A chain sprocket has to stand off from the moulded pulley that it drives, in an indoor robot's track module built 600 times a year. Taking the pulley's six boss faces as datum, its 34 mm hub rises 2 mm above them, and the sprocket's near face must lie at 8.35 mm; the sprocket is 3.175 mm thick with a 28.6 mm bore. Six 4.83 mm screws on a 47.625 mm circle go through sprocket and spacer into the bosses and carry 16 N m. A fixed 12.7 mm tube and a bearing's 15 mm inner ring stay still in the middle, and the chain's side plates come in to a radius of 29.2 mm.

Both ends have to centre, or the chain would tighten and slacken once a turn. A recess of 34.3 mm takes the pulley's hub. It is 2.5 mm deep, so the spacer lands on the six bosses and not on the hub. At the other end a 28.55 mm spigot, 2.8 mm high, enters the sprocket and stays below its outer face.

The outside is 56 mm. That leaves 1.2 mm to the chain's side plates, and 1.6 mm of metal outside the 5.2 mm screw holes. A 22 mm bore keeps clear of the tube and ring that don't turn.

At 23.8 mm radius, 16 N m puts 112 N on each screw, so 6061-T6 is ample. The recess and bore are turned on the bar, the spigot in soft jaws, and the holes are drilled in a jig.

The model, in build123d:

```python
"""Sprocket spacer. It stands on the pulley's tall bosses. Its recess centres on the hub, and its spigot centres the sprocket."""

from build123d import *

HALF_W = 26
BOLT_CIRCLE = 47.625
BOLTS = 6
TALL_BOSS_TOP = 24
CLEAR_D = 5.2
LEAD_IN = 0.5
EDGE = 0.3
CARRIER_D, CARRIER_T, CARRIER_BORE, PILOT_FIT_D, CARRIER_SPIGOT_H = 56, 6.35, 22, 28.55, 2.8
CARRIER_RECESS_D, CARRIER_RECESS_H = 34.3, 2.5
CARRIER_L = CARRIER_T + HALF_W - TALL_BOSS_TOP
UP = (Align.CENTER, Align.CENTER, Align.MIN)

top = CARRIER_L + CARRIER_SPIGOT_H
with BuildPart() as part:
    with BuildSketch(Plane.XZ):
        Polygon((CARRIER_RECESS_D / 2 + LEAD_IN, 0), (CARRIER_D / 2 - EDGE, 0), (CARRIER_D / 2, EDGE), (CARRIER_D / 2, CARRIER_L - EDGE),
                (CARRIER_D / 2 - EDGE, CARRIER_L), (PILOT_FIT_D / 2, CARRIER_L), (PILOT_FIT_D / 2, top - LEAD_IN), (PILOT_FIT_D / 2 - LEAD_IN, top),
                (CARRIER_BORE / 2, top), (CARRIER_BORE / 2, CARRIER_RECESS_H), (CARRIER_RECESS_D / 2, CARRIER_RECESS_H), (CARRIER_RECESS_D / 2, LEAD_IN), align=None)
    revolve(axis=Axis.Z)
    with PolarLocations(BOLT_CIRCLE / 2, BOLTS):
        Cylinder(CLEAR_D / 2, CARRIER_L, align=UP, mode=Mode.SUBTRACT)

result = part.part
```
